Each soft fin of a swimming robot is a 0.2 mm silicone membrane with four actuator strips lying in slots. This part covers one face of the fin and keeps the strips in their slots; one goes on each face.

From the clamp's edge (x outward, y forward, zero at mid-root):
- Strips are 10 mm wide and 0.28 mm thick, at y = -30, -10, 10 and 30, with free lengths of 27, 47, 67 and 47 mm.
- Noses on the membrane button into the strips' edges at x = 3 and every 20 mm after. They reach 1.15 mm in from the edge.
- The membrane starts at x = 0.5. Its edges run straight out at y = 40 to x = 45 and at y = -40 to x = 25, then at 45° toward a tip at x = 70.
- No adhesive holds on the wet strips. Their faces give off gas and need water, so at least 60% of each must stay open.
- It should hardly stiffen the fin, which bends at 0.4 Hz.
- Eight are needed a year.

A closed sheet would trap the gas, so the skin shrinks to a hem round each strip. It is kiss-cut from 0.1 mm silicone film and stays on its carrier until laid, since a frame this thin cannot be handled loose. Its bare side goes to the membrane, and the four hems differ in length from stern to bow, so each fin takes one skin cut as drawn and one cut in mirror image: four of each a year.

The hem laps 1.2 mm onto the strip. That just covers the membrane's noses, which reach in 1.15 mm, so adhesive joins silicone to silicone there and the strip is trapped without any bond to it. On the other side 1.5 mm lies on the membrane.

The openings are 7.6 mm wide and leave about 71% of the strips' faces in the water. Between the hems the membrane stays bare and soft. A 1.5 mm band along the root joins the four hems, so they are laid as one piece at the right pitch.

The square outer corners of the hems would just touch the membrane's 45° edges. A radius of 1 mm draws them inside.

The model, in CadQuery:

```python
"""Fin skin. A hem round each strip, on each face. Silicone adhesive bonds both hems to the membrane and its noses, so they hold the strip's edges with no bond to the wet film.
The electrodes lie open to the water, which wets them and takes their gas; between the strips the membrane lies bare."""

import cadquery as cq

SKIN_T = 0.1
HEM_STRIP, HEM_WEB, HEM_ROOT, HEM_R = 1.2, 1.5, 1.5, 1
ROOT_GAP = 0.5  # between clamp and membrane
STRIP_W = 10
STRIP_PITCH = 20
SHORT, MIDDLE, LONG = 27, 47, 67
STRIP_L = [SHORT, MIDDLE, LONG, MIDDLE]  # P1 at the stern to P4 at the bow
STRIP_Y = [(k - 1.5) * STRIP_PITCH for k in range(4)]
OUT = (False, True, True)

skin = cq.Workplane(origin=(ROOT_GAP, 0, 0)).box(HEM_ROOT, STRIP_Y[-1] - STRIP_Y[0], SKIN_T, centered=OUT)
for y, length in zip(STRIP_Y, STRIP_L):
    skin = skin.union(
        cq.Workplane(origin=(ROOT_GAP, y, 0))
        .box(length + HEM_WEB - ROOT_GAP, STRIP_W + 2 * HEM_WEB, SKIN_T, centered=OUT)
    )
skin = skin.edges("|Z and (not <X)").fillet(HEM_R)
for y, length in zip(STRIP_Y, STRIP_L):
    skin = skin.cut(
        cq.Workplane(origin=(ROOT_GAP + HEM_ROOT, y, 0))
        .box(length - HEM_STRIP - HEM_ROOT - ROOT_GAP, STRIP_W - 2 * HEM_STRIP, SKIN_T, centered=OUT)
        .edges("|Z")
        .fillet(HEM_R)
    )

result = skin
```
